The end of a drill rig's arm slides sideways on two hard-chromed bars. This bush guides a bar where it passes through a steel cheek.

- Bar: 90 mm diameter, ground.
- Cheek: 50 mm thick, bored 100 mm, with 1 mm lead-ins. Grease arrives at the bore through an 8 mm channel at half its thickness.
- Two bars run parallel in one welded frame, so their distance varies slightly.
- Standing still while the rig drills: up to 145 kN on one bush. Sliding: about 30 kN at 50 mm/s, over 300 mm in all, a few times an hour.
- Water and rock dust; greased weekly.
- It is renewed in a colliery workshop.
- Needed: 320 a year.

The heavy load comes when nothing moves: 145 kN on 90 x 41 mm, the length without chamfers and grease groove, is 39 MPa. While sliding it is about 8 MPa at a crawl. Greased phosphor bronze suits both, and a little grit embeds in it before it scores the chrome. A plastic liner would creep under the standing load.

The bush fills the cheek's 50 mm, since every millimetre of length lowers the pressure. The wall is about 5 mm, turned from cast bronze tube so that little goes into chips. Outside and bore are cut in one chucking and so run true to each other.

The outside is 0.09 mm over the seat, for a press fit that needs no screws. The bore is 90.3 mm. Pressing in closes it slightly, and some 0.2 mm of play remains for the difference in the bars' distance. One 6 mm hole at mid-length meets the grease channel. The hole alone is not enough: the bar slides without turning, so it carries no grease round, and much of a plain bore would stay dry. A ring groove at the hole, 7 mm wide and 1.5 mm deep, takes the grease all round, and the sliding bar draws it toward both ends. The groove is 1 mm wider than the hole, which keeps the hole's burr off the chrome. It raises the standing pressure from 34 to 39 MPa, which the bronze still takes. Chamfers of 1 mm lead in both the bush and the bar.

The model, in build123d:

```python
"""Bar bush."""

import functools
import math
from build123d import *

PRESS, RUN, LEAD = 0.09, 0.1, 1  # interference of bushes, play of running fits, lead-in chamfer
HEAD_T = 50
BAR_D = 90
BAR_BUSH_D = 100
GROOVE_W, GROOVE_DEPTH = 7, 1.5  # the grease groove; the hole opens wholly inside it
BRONZE = "phosphor bronze"
CUT = Mode.SUBTRACT


def closed(turns):
    """The face inside a row of turns, each one point or the three points of an arc, joined by straights."""
    edges = []
    for turn, following in zip(turns, turns[1:] + turns[:1]):
        if len(turn) == 3:
            edges.append(Edge.make_three_point_arc(*turn))
        if (turn[-1] - following[0]).length > 1e-6:
            edges.append(Edge.make_line(turn[-1], following[0]))
    face = Face(Wire(edges))
    return face if face.normal_at().Z > 0 else -face


def outline(corners):
    """A polygon; a corner's third number is its radius."""
    turns = []
    for before, (x, y, *r), after in zip(corners[-1:] + corners[:-1], corners, corners[1:] + corners[:1]):
        at = Vector(x, y)
        if not any(r):
            turns.append([at])
            continue
        u, v = ((Vector(*p[:2]) - at).normalized() for p in (before, after))
        half = math.acos(u.dot(v)) / 2
        leg = r[0] / math.tan(half)
        turns.append([at + u * leg, at + (u + v).normalized() * (r[0] / math.sin(half) - r[0]), at + v * leg])
    return closed(turns)


def turned(profile, at=Location(), mode=Mode.ADD):
    """Revolves corners (r, z) about Z; a third number is a chamfer."""
    corners = []
    for before, (r, z, *c), after in zip(profile[-1:] + profile[:-1], profile, profile[1:] + profile[:1]):
        here = Vector(r, z)
        corners += [tuple(here + (Vector(*p[:2]) - here).normalized() * c[0])[:2] for p in (before, after)] if c else [(r, z)]
    revolve(at * (Plane.XZ * outline(corners)), Axis.Z.located(at), mode=mode)


def tube(bore, d, z0, z1, lead=0):
    edge = (lead,) if lead else ()
    turned([(bore / 2, z0, *edge), (d / 2, z0, *edge), (d / 2, z1, *edge), (bore / 2, z1, *edge)])


def rod(d, start, end, mode=Mode.ADD):
    way = Vector(end) - Vector(start)
    extrude(Face(Wire.make_circle(d / 2, Plane(start, z_dir=way))), way.length, mode=mode)


PIECES = {}


def listed(make, name, entry):
    make = functools.cache(make)
    make.piece = name or make.__name__[5:].replace("_", " ").capitalize()
    PIECES[make.piece] = entry
    return make


def made(material, finish, **more):
    return lambda make: listed(make, None, {"folder": make.__name__[5:], "material": material, "finish": finish, **more})


def bush(shaft, seat, length, play, grease=0):
    with BuildPart() as p:
        tube(shaft + play, seat + PRESS, 0, length, LEAD)
        if grease:
            low, high = ((length + way * GROOVE_W) / 2 for way in (-1, 1))
            floor = (shaft + play) / 2 + GROOVE_DEPTH
            turned([(shaft / 2, low), (floor, low), (floor, high), (shaft / 2, high)], mode=CUT)  # takes the grease round a bar that doesn't turn
            rod(grease, (0, 0, length / 2), (seat, 0, length / 2), CUT)
    return p.part


@made(BRONZE, "bronze")
def make_bar_bush():
    return bush(BAR_D, BAR_BUSH_D, HEAD_T, 3 * RUN, 6)


result = make_bar_bush()
```
